The stator of an eight-pole, three-phase servo motor is a stack of these sheets.

- The stack is 120 mm long; 5,000 stacks a year.
- Rotor outside: 71.8 mm diameter. Gap field up to 0.4 T with cold magnets, at up to 133 Hz.
- Winding: twelve coils, each side in a slot of its own, 46 turns of 1.06 mm wire, fed in from the bore.
- An aluminium housing, bore 118.00 to 118.035 mm, goes on hot at 170 °C. It must still grip at 100 °C against 14.1 N m.
- A 4 mm guide pin in the housing reaches in to 57 mm from the axis, midway between two slots.
- The stack is handled as one block before the housing goes on, and nothing on it may stand proud of its round.

Twelve coils with two sides each need 24 slots. The sheet is 0.5 mm M400-50A, thin enough for 133 Hz, and at over a million a year it comes from a progressive die.

The 73 mm bore leaves a 0.6 mm gap. Teeth 4 mm wide on a 9.56 mm pitch carry 2.4 times the gap field, about 0.96 T, well short of saturation. Their flanks are parallel, so the slots widen outward to a half-round floor. Each holds 46 x 0.88 = 40.5 mm² of copper in 93 mm². The 2.4 mm mouth lets the wires in. Behind the slots 7.4 mm of iron remains.

At 118.2 mm outside, the fit is at least 0.165 mm tight. Aluminium gains 0.11 mm on the iron by 100 °C, so some grip is left.

Six grooves 1.2 mm deep keep the weld seams below the round. A 4.2 mm notch takes the pin. Grooves and notch lie behind teeth, where the iron is deepest.

The part in FreeCAD (millimetres):

```python
"""Stator lamination."""

import math
import FreeCAD as App
import Part
from FreeCAD import Vector

LAMINATION_T = 0.5
STATOR_OD = 118.2
STATOR_BORE = 73
SLOTS, TOOTH_W, SLOT_MOUTH = 24, 4, 2.4
TIP_R, SHOULDER_R, SLOT_CENTRE_R = 37.5, 38.5, 47.5
SLOT_PITCH = 360 / SLOTS
SLOT_ROUND_R = SLOT_CENTRE_R * math.sin(math.radians(SLOT_PITCH / 2)) - TOOTH_W / 2  # the floor is a half round between the teeth
SLOT_FLOOR_R = SLOT_CENTRE_R + SLOT_ROUND_R
WELDS, WELD_GROOVE_D, WELD_GROOVE_DEPTH = 6, 4, 1.2
NOTCH_W, NOTCH_FLOOR_R, NOTCH_EDGE_R = 4.2, 56.8, 0.4
COIL_SPAN = 3
NOTCH_ANGLE = COIL_SPAN * SLOT_PITCH / 2  # from the first slot: behind the middle tooth of the coil that starts there

ORIGIN, AXIS = Vector(0, 0, 0), Vector(0, 0, 1)


def polar(radius, angle):
    return radius * math.cos(math.radians(angle)), radius * math.sin(math.radians(angle))


def slot_half_width(radius):
    """Teeth have parallel flanks, so a slot widens outward."""
    half = math.radians(SLOT_PITCH / 2)
    return radius * math.tan(half) - TOOTH_W / 2 / math.cos(half)


def slot_cutter():
    """One slot on +x; it opens into the bore."""
    along, across = polar(SLOT_ROUND_R, 90 + SLOT_PITCH / 2)
    side = [(STATOR_BORE / 2 - 1.5, SLOT_MOUTH / 2), (TIP_R, SLOT_MOUTH / 2), (SHOULDER_R, slot_half_width(SHOULDER_R)), (SLOT_CENTRE_R + along, across)]
    points = [Vector(u, v, 0) for u, v in side[::-1]] + [Vector(u, -v, 0) for u, v in side]
    floor = Part.Arc(points[-1], Vector(SLOT_FLOOR_R, 0, 0), points[0]).toShape()
    outline = Part.Wire(Part.makePolygon(points).Edges + [floor])
    return Part.Face(outline).extrude(Vector(0, 0, LAMINATION_T))


WELD_GROOVES = [polar(STATOR_OD / 2 - WELD_GROOVE_DEPTH + WELD_GROOVE_D / 2, SLOT_PITCH / 2 + 360 * k / WELDS) for k in range(WELDS)]


def notch():
    """The groove that the stator pin guides."""
    block = Part.makeBox(NOTCH_W, NOTCH_W, LAMINATION_T, Vector(NOTCH_FLOOR_R, -NOTCH_W / 2, 0))
    upright = [e for e in block.Edges if e.BoundBox.ZLength > LAMINATION_T / 2]
    return block.makeFillet(NOTCH_EDGE_R, upright).rotated(ORIGIN, AXIS, NOTCH_ANGLE)


# the disc is turned so that its seam falls in a weld groove; the seam of the bore falls in a slot
disc = Part.makeCylinder(STATOR_OD / 2, LAMINATION_T).rotated(ORIGIN, AXIS, SLOT_PITCH / 2)
ring = disc.cut(Part.makeCylinder(STATOR_BORE / 2, LAMINATION_T))

slot = slot_cutter()
cutters = [slot.rotated(ORIGIN, AXIS, k * SLOT_PITCH) for k in range(SLOTS)]
cutters += [Part.makeCylinder(WELD_GROOVE_D / 2, LAMINATION_T, Vector(x, y, 0)) for x, y in WELD_GROOVES]
cutters.append(notch())
lamination = ring.cut(cutters).removeSplitter()

result = lamination
Part.show(result)
```
